- Carries a manifold with sixteen tubes over a microplate and lifts it about a rear hinge.
- Datum: hinge rod's axis at mid-length; x right seen from behind, y forward, z up, arm level.
- Hinge: rod 6.35 mm; collars' outer faces at x ±71.9. Flanged bushes, 8 mm outside, slide in from the ends after the arm is lowered on.
- Lift: 10 mm roller at x -71 to -67, on a pin from a crank that ends at x -76. Crank axis y 138, z 24.5, throw 14 mm.
- Manifold: underside z 17, x -43 to 59, y 128–160; M3 thumbscrews x -26/23, y 138. Tubes, 1.6 mm, hang down at y 154.
- Hose clip: 19 mm square pad, x -61, y 66.5.
- Cover wall at x -77.
- The loaded arm may press at most 1.3 N on the roller, or the crank sinks without power.
- Swung up by hand for wiping. 400 a year.

Low weight decides this part, because the unpowered crank has to hold it. It is a shallow channel bent from 1.5 mm aluminium and anodised black.

- **Window:** 93 x 80 mm. It removes 11.2 cm³ x 2.68 = 30 g, or 0.17 N at the roller, and leaves a 27 mm strip for the hose clip.
- **Flanges:** 9.5 mm high, for stiffness. They deepen to ears only at the hinge.
- **Hinge:** each ear has an 8.2 mm hole with a 6.6 mm slot below. The arm drops over the rod, and the 8 mm bushes then lock it there.
- **Roller side:** the flange by the cover ends at y 108, since the roller's pin crosses its plane further on. A flat tongue 15 mm wide runs over the roller to y 171, and a finger lifts the arm by it.
- **Front edge:** at y 150 across the row of tubes, so they hang free by 3.2 mm.

Clinched nuts give the thumbscrews full threads in the thin sheet.

The model, in CadQuery:

```python
"""Arm."""

import cadquery as cq

SHEET = 1.5
CLINCH_HOLE = {3: 4.2, 4: 5.4}
ROD_D = 6.35
ARM_W, ARM_REAR, ARM_EDGE, ARM_TIP, ARM_TOP, ARM_LOW, TONGUE_W = 147, -7, 150, 171, 17, -8, 15
WINDOW_W, WINDOW_Y0, WINDOW_Y1 = 93, 42, 122
ARM_FLANGE, ARM_EAR = 9.5, 22
SHORT_FLANGE = 108  # the flange by the cover ends before the crank
BUSH_D = 8
THUMBSCREWS = [(-26, 138), (23, 138)]


def span(x0, x1, y0, y1, z0, z1, radius):
    """A block by its sides, with rounded upright edges."""
    return (
        cq.Workplane("XY", origin=((x0 + x1) / 2, (y0 + y1) / 2, z0))
        .rect(x1 - x0, y1 - y0)
        .extrude(z1 - z0)
        .edges("|Z")
        .fillet(radius)
    )


def bar(width, top, radius):
    """A bar along the arm with its two upper edges rounded."""
    return (
        cq.Workplane("XY", origin=(0, (ARM_REAR + ARM_TIP) / 2, ARM_LOW))
        .rect(width, ARM_TIP - ARM_REAR)
        .extrude(top - ARM_LOW)
        .edges("|Y and >Z")
        .fillet(radius)
    )


half, bend = ARM_W / 2, 2 * SHEET
arm = bar(ARM_W, ARM_TOP, bend).cut(bar(ARM_W - 2 * SHEET, ARM_TOP - SHEET, SHEET))

arm = (
    arm.cut(span(-WINDOW_W / 2, WINDOW_W / 2, WINDOW_Y0, WINDOW_Y1, -ARM_TOP, ARM_TOP, 0.8))
    .cut(span(-half - 5, half - TONGUE_W, ARM_EDGE, ARM_TIP + 5, -ARM_TOP, ARM_TOP, 0.8))
    .cut(span(-half - 5, bend - half + 1, SHORT_FLANGE, ARM_TIP, -ARM_TOP, ARM_TOP, 0.7))
)

# the flat tongue that rides on the roller
arm = arm.union(span(-half, TONGUE_W - half, SHORT_FLANGE + SHEET, ARM_TIP, ARM_TOP - SHEET, ARM_TOP, 3))

# low flanges with an ear at the hinge
low = (
    cq.Workplane("YZ")
    .polyline([
        (-ARM_REAR, ARM_LOW),
        (ARM_TIP, ARM_LOW),
        (ARM_TIP, ARM_TOP - ARM_FLANGE),
        (ARM_EAR, ARM_TOP - ARM_FLANGE),
    ])
    .close()
    .extrude(half, both=True)
)
# keyholes drop over the rod and the bushes lock them
bush = cq.Workplane("YZ").circle(BUSH_D / 2 + 0.1).extrude(half, both=True)
slot = cq.Workplane("YZ").center(0, -5).rect(ROD_D + 0.25, 10).extrude(half, both=True)
arm = arm.cut(low).cut(bush).cut(slot)

screws = cq.Workplane("XY").pushPoints(THUMBSCREWS).circle(CLINCH_HOLE[3] / 2).extrude(ARM_TOP)
result = arm.cut(screws)
```
